- Carries a 42 kg delivery robot: casters below, wheel arms, battery and body above.
- Datum: floor midway between the drive wheels, x forward, y left. Underside at z 76 mm.
- Casters: M5, pattern 42 × 55, centred at (-147, ±105) and (159, ±107). One may carry 132 N.
- Arm brackets, y ±120: M5 at x 114 and 193, 4 mm dowels at x 124 and 170.
- Posts, M5 from below: (±140, ±152) and (-48, ±120).
- Skirt: M4 at (±106, ±165); its nose, inside near x 235, wants backing.
- Floor sensors: M3 at x -188 and 200, y ±19. The front one's 3 mm lead comes up through the plate at (200, 0). Tray keepers: M5 at (116, ±40).
- Upright faces at x -208, y ±87: M5 at z 126, M4 at z 100 and 152. A battery 136 wide slides out between them.
- Tyres: 170 diameter, y 135 to 180, axle at z 85. Axle ends and leads reach in to y 84. The arms that clamp the axles, y 108 to 132, dip below the plate's top between x -27 and 34 when a wheel drops its 9 mm.
- Wet floors. 2,000 a year.

Nearly every neighbour screws on here, so I want threads in the plate itself. In 5 mm mild steel an M5 gets six turns, and no nuts are needed inside the skirt. The weight is also useful this low.

A post stands about 49 mm from its caster, whose wheels can trail 12 mm further off. At 132 N that is 8.1 N m; over a strip 60 mm wide the stress is 8,100 / (60 × 25 / 6) = 32 MPa, far below yield at 235.

The outline is laser cut. It steps in to y 131 beside each tyre, 4 mm clear, and to y 74 between x -30 and 42 for the axle, its leads and the arm that clamps it. Two horns run to x 230 behind the skirt's nose. Two windows of 110 × 88 save weight.

At the tail two tabs fold up, 148 mm apart, so the battery passes between them. They give the upright screw faces without a separate bracket. Holes are drilled, tapped and reamed after bending, and zinc plating guards against mop water.

The model, in CadQuery:

```python
"""Base plate. Two horns back the skirt's nose; the battery slides out between the two tabs at its tail."""

import math
import cadquery as cq

PIVOT = (160, 98)
ARM_Y = 120
SPRING_X = -48
PLATE_Z = 76
BASE_T = 5
PLATE_TOP = PLATE_Z + BASE_T
REAR_CASTER = (-147, 105)
FRONT_CASTER = (159, 107)
CASTER_PITCH = (42, 55)
TAIL_X, TAIL_Y = -208, (74, 100)  # outer face and edges of the base plate's two rear tabs
NOTCH_X = (-30, 42)
NOTCH_Y = 74
KEEPER_X = 116
CLIFF_X = (-188, 200)
M5 = 5.5
DOWEL = (4, 8)


def grid(us, vs):
    return [(u, v) for u in us for v in vs]


def both(v):
    return (-v, v)


SIDES = (-1, 1)  # right, left
CASTERS = [(x, s * y) for x, y in (REAR_CASTER, FRONT_CASTER) for s in SIDES]
CASTER_HOLES = grid(*(both(pitch / 2) for pitch in CASTER_PITCH))
CASTER_SCREWS = [(x + u, y + v) for x, y in CASTERS for u, v in CASTER_HOLES]
POSTS = grid(both(140), both(152))
SPRING_POSTS = grid([SPRING_X], both(ARM_Y))
BRACKET_HOLES = (-46, 33)
BRACKET_PINS = (-36, 10)
BRACKET_SCREWS, DOWELS = (grid([PIVOT[0] + u for u in us], both(ARM_Y)) for us in (BRACKET_HOLES, BRACKET_PINS))
KEEPERS = grid([KEEPER_X], both(40))
CLIFF_SCREWS = grid(CLIFF_X, both(19))
SKIRT_SCREWS = grid(both(106), both(165))
PANEL_SCREWS, TRAY_SCREWS = (grid(both(sum(TAIL_Y) / 2), zs) for zs in ((100, 152), [126]))  # (y, z)


def mirrored(half):
    return half + [(x, -y) for x, y in half[::-1]]


BASE_TAPS = {5: CASTER_SCREWS + BRACKET_SCREWS + KEEPERS, 4: SKIRT_SCREWS, 3: CLIFF_SCREWS}

root, (near, far) = TAIL_X + 2 * BASE_T, TAIL_Y
rear, front = NOTCH_X
side = [(root, far), (-189, far), (-181, 134), (-140, 172), (-88, 172), (-88, 131), (rear, 131), (rear, NOTCH_Y), (front, NOTCH_Y), (front, 131),
        (88, 131), (88, 172), (150, 172), (196, 134), (212, 100), (212, 60), (230, 60), (230, 22), (212, 22)]

# rounded corners, but for those where a bend begins
plate = (
    cq.Workplane("XY", origin=(0, 0, PLATE_Z))
    .polyline(mirrored(side)).close()
    .extrude(BASE_T)
    .edges("|Z").edges("not <X")
    .fillet(4)
)
for d, places in (*BASE_TAPS.items(), (DOWEL[0], DOWELS), (M5, POSTS + SPRING_POSTS), (10, [(CLIFF_X[1], 0)])):
    plate = plate.pushPoints(places).circle(d / 2).cutBlind(BASE_T)

windows = (
    cq.Workplane("XY", origin=(0, 0, PLATE_Z))
    .pushPoints(grid((-105, 45), [0]))
    .rect(110, 88)
    .extrude(BASE_T)
    .edges("|Z")
    .fillet(12)
)
plate = plate.cut(windows)

# a tab and its square bend of inner radius BASE_T
bend_z = PLATE_TOP + BASE_T
c = math.sqrt(0.5)
tab = (
    cq.Workplane("XZ", origin=(0, far, 0))
    .moveTo(root, PLATE_Z)
    .threePointArc((root - 2 * BASE_T * c, bend_z - 2 * BASE_T * c), (TAIL_X, bend_z))
    .lineTo(TAIL_X, 164)
    .lineTo(TAIL_X + BASE_T, 164)
    .lineTo(TAIL_X + BASE_T, bend_z)
    .threePointArc((root - BASE_T * c, bend_z - BASE_T * c), (root, PLATE_TOP))
    .close()
    .extrude(far - near)
    .edges("|X").edges(">Z")
    .fillet(4)
)
tabs = tab.union(tab.mirror("XZ"))
tail_holes = (
    cq.Workplane("YZ", origin=(TAIL_X, 0, 0))
    .pushPoints(PANEL_SCREWS).circle(4 / 2).extrude(BASE_T)
    .pushPoints(TRAY_SCREWS).circle(5 / 2).extrude(BASE_T)
)

result = plate.union(tabs.cut(tail_holes))
```
